- Couples a motor shaft to the friction disc of its holding brake. The disc must slide freely along it by some tenths of a millimetre.
- Datum: a shoulder on the shaft, 26 across. From there the shaft is 20 mm, with a 6 mm key from z = 2 to 16 whose top is 12.5 from the axis. A sleeve, 26 across, clamps the hub from behind at z = 17.
- Disc: z = 10 to 14, with a 35.3 mm square hole, its corners cut to 45.6 across.
- Around it: a fixed plate with a 56 bore, then an armature with a 49 bore. The brake's body, bore 44, begins at z = 18.
- Torque up to 15 N m, both ways.
- The closed brake is pushed on from behind, blind.
- 20,000 a year.

Square, keyway and lead-in can all be pressed in one direction, so this is a powder-metal part; only bore and length are ground.

The square is 35 across, 0.3 less than the disc's hole, and its corners are cut to 45. It takes up the last 10 mm, since the disc sits there; the first 7 are a plain 30 mm boss. A 45 degree lead-in, 2 long, ends the square at z = 15, just past the disc. It catches a disc that hangs 2 mm aside when the brake goes on blind.

One corner points at the key, so in the square 9.7 mm of metal lie over the middle of the keyway instead of 4.7 under a flat; the boss keeps 2.2. The walls are thinnest at the keyway's corners: 6.3 in the square and 1.85 in the boss. At 15 N m the key presses with about 1.3 kN on 8 x 2.5 mm, or 67 MPa.

CAD program (build123d, mm):

```python
"""Brake hub."""

from functools import cache
from build123d import *

PLAY = 0.04  # added to the shaft's diameter for the bore, and to the key's width for the keyway
REAR_BEARING = (20, 47, 14)
BRAKE_KEY = (6, 6, 14)
HUB_SQUARE = 35
HUB_CORNER_D = 45
HUB_SQUARE_T = 10
HUB_BOSS_D = 30
HUB_L = 17
HUB_LEAD_IN, HUB_LAND = 2, 0.2  # the lead-in finds a disc that lies 2 mm aside or 7 degrees turned
LOW = (Align.CENTER, Align.CENTER, Align.MIN)


def hub_outline(play=0.0):
    """A square with turned corners, one of which points at the key."""
    with BuildSketch() as outline:
        Rectangle(HUB_SQUARE + play, HUB_SQUARE + play, rotation=45)
        Circle(HUB_CORNER_D / 2 + play, mode=Mode.INTERSECT)
    return outline.sketch


def hub_bore(stock=0.0):
    with BuildSketch() as bore:
        Circle((REAR_BEARING[0] + PLAY) / 2 - stock)
        Rectangle(BRAKE_KEY[0] + PLAY, REAR_BEARING[0] / 2 + 2.8, align=(Align.CENTER, Align.MAX))
    return bore.sketch


def hub_nose(stock=0.0):
    """The lead-in on the square's rear end; a narrow land round its foot spares the punch's edge."""
    with BuildPart() as nose:
        with BuildSketch(Plane.XY.offset(HUB_L - HUB_LEAD_IN)):
            offset(hub_outline(), -HUB_LAND)
        extrude(amount=HUB_LEAD_IN + stock, taper=45)
    return nose.part


@cache
def make_brake_hub():
    with BuildPart() as hub:
        Cylinder(HUB_BOSS_D / 2, HUB_L - HUB_SQUARE_T, align=LOW)
        extrude(Pos(0, 0, HUB_L - HUB_SQUARE_T) * hub_outline(), HUB_SQUARE_T - HUB_LEAD_IN)
        add(hub_nose())
        extrude(hub_bore(), HUB_L, mode=Mode.SUBTRACT)
    return hub.part


result = make_brake_hub()
```
